- Fills the space between the end of a transformer's output winding and the cheek of its former, one at the top and one at the bottom: 12,000 a year.
- Under it: an insulating layer 0.5 mm thick that reaches both cheeks, which are 69.2 mm apart.
- Beside it: six layers of wire, 8.3 mm of build, each needing 59.9 mm of height.
- Below the insulating layer, the other winding ends 4.6 mm from the cheek. Creepage between the two windings must be at least 8.9 mm.
- Two sleeved leads, about 2 mm thick, leave upward at the back, 7.5 mm apart: one from the first layer, one from the last.
- Class B heat, varnish-soaked.

Creepage sets the least width. Of the 8.9 mm, the other winding gives 4.6 and the edge of the insulating layer 0.5, so this side owes at least 3.8 mm. The wire sets the most: (69.2 - 59.9) / 2 = 4.65 mm. Tape 4 mm wide fits between the two. With 0.6 mm left over at the cheek, the whole path is 9.7 mm.

I wind self-adhesive polyester fleece tape to the same 8.3 mm as the wire. The end turns of every layer then have a wall to lean on and cannot slide down toward the cheek. Fleece also drinks varnish, which closes the path further.

The leads pass through two notches, 2.4 mm wide and 7.5 mm apart. One breaks the inner edge, for the lead from the first layer, and one the outer edge, for the lead from the last. Both margins have the same shape, though only the upper one needs the notches.

CAD program (build123d, mm):

```python
"""Secondary margin."""

from build123d import *

TUBE_X = 27.3
TUBE_Y = 35.3
TUBE_R = 2.5
RIB_PITCH = 7.5
LEAD_SLOT_W = 2.4
PRIMARY_WIRE = 0.8
SECONDARY_WIRE = 1.25
PRIMARY_LAYERS, SECONDARY_LAYERS = 10, 6  # of 67 and 44 turns; even numbers, so that both end at the top
ENAMEL, LAYER_FILM, BARRIER_T = 0.08, 0.05, 0.5
LEADS = [("in 0", 36.1, 22), ("in 546 V", 44.4, 16), ("in 575 V", 45.1, 15.5), ("in 604 V", 44.9, 15.5),
         ("out 0", 47.7, 14), ("out 230 V", 54.9, 14)]
PRIMARY_BUILD = PRIMARY_LAYERS * (PRIMARY_WIRE + ENAMEL + LAYER_FILM)
BARRIER_BUILD = PRIMARY_BUILD + BARRIER_T
COIL_BUILD = BARRIER_BUILD + SECONDARY_LAYERS * (SECONDARY_WIRE + ENAMEL + LAYER_FILM)
SIDE_BULGE, FRONT_BULGE = 0.1, 0.15
MARGIN_W = 4  # tape at both ends of both windings: 9.7 of creepage round the barrier's edge
INPUT_POLES, OUTPUT_POLES = 4, 2
LEAD_AT = [((k - (count - 1) / 2) * RIB_PITCH * side, -side * y)
           for side, count, leads in ((1, INPUT_POLES, LEADS[:INPUT_POLES]), (-1, OUTPUT_POLES, LEADS[INPUT_POLES:]))
           for k, (net, y, length) in enumerate(leads)]


def coil_outline(build, extra=0):
    """Outline of the coil when it is wound to a build, plus an even layer."""
    x, y = TUBE_X - TUBE_R, TUBE_Y - TUBE_R
    with BuildSketch() as outline:
        with BuildLine():
            for s in (1, -1):
                ThreePointArc((s * x, -s * y), (s * (x + SIDE_BULGE * build), 0), (s * x, s * y))
                ThreePointArc((s * x, s * y), (0, s * (y + FRONT_BULGE * build)), (-s * x, s * y))
        make_face()
        offset(amount=TUBE_R + build + extra)
    return outline.sketch


def coil_layer(inside, outside, height):
    with BuildPart() as layer:
        with BuildSketch(Plane.XY.offset(-height / 2)):
            add(outside)
            add(inside, mode=Mode.SUBTRACT)
        extrude(amount=height)
    return layer.part


inside = coil_outline(BARRIER_BUILD)
outside = coil_outline(COIL_BUILD)
leads = LEAD_AT[INPUT_POLES:]

with BuildPart() as margin:
    add(coil_layer(inside, outside, MARGIN_W))
    with BuildSketch(), Locations(*leads):
        SlotOverall(2 * LEAD_SLOT_W, LEAD_SLOT_W, rotation=90)
    extrude(amount=MARGIN_W, both=True, mode=Mode.SUBTRACT)

result = margin.part
```
